A ball screw raises the camera lift of a robot. Its two thrust bearings sit in a bearing wall, and this part keeps them there; 200 are needed each year.

Datum: the wall's front face, on the screw axis. The bearings' outer rings, 28 mm across, are flush with it. A round lock nut, 17 mm across, turns with the screw and stands out 8 mm. A 30 mm coupling begins 10 mm out. The wall is 20 mm thick and ends 22 mm above the axis. It has four clearance holes on a 40 mm circle, at 45 degrees, and M4 × 25 screws come through them from behind.

The lift's weight presses the bearings into the wall. Only when the motor drives down onto the rests does the thrust reverse, and then it can reach 6.5 kN.

The screws come from behind, so the retainer itself must be the nut. That calls for a plate thick enough to thread. For the thread alone 4 mm of mild steel would do: M4 has over five full turns in it, and the 25 mm screw would pass right through with 1 mm to spare.

A 23 mm hole clears the turning lock nut by 3 mm all round and still covers 2.5 mm of the outer ring. The plate is 42 mm square with 6 mm corners, so its top edge stays 1 mm below the wall's.

Reverse thrust puts 1,625 N on each screw, about 7 mm outside the ring's contact. The plate is weakest across the middle of the hole, parallel to a side, where 19 mm of width is left. On each side of that line two screws pull with 3,250 N at 14.1 mm from it, and the ring pushes the other way with as much at 8.3 mm. In a 4 mm plate that would be 19 N m on 51 mm³, or about 375 MPa, far over the 235 MPa yield.

So the plate is 6 mm thick, with 114 mm³ there, which brings the stress down to 167 MPa. The same screws end 1 mm inside the plate with over six turns in it, and 4 mm remain to the coupling.

The outline is laser-cut, the holes are finished and tapped in a jig, and the plate is zinc-plated.

The part in CadQuery (millimetres):

```python
"""Bearing retainer."""

import cadquery as cq

RETAINER_CIRCLE = 40
RETAINER_T = 6  # reverse thrust would bend a 4 mm plate

plate = (
    cq.Workplane("XY")
    .box(42, 42, RETAINER_T, centered=(True, True, False))
    .edges("|Z")
    .fillet(6)
    .faces(">Z")
    .workplane(origin=(0, 0, RETAINER_T))
    .hole(23)
    .faces(">Z")
    .workplane(origin=(0, 0, RETAINER_T))
    .polarArray(RETAINER_CIRCLE / 2, 45, 360, 4)
    .hole(4)
)

result = plate
```
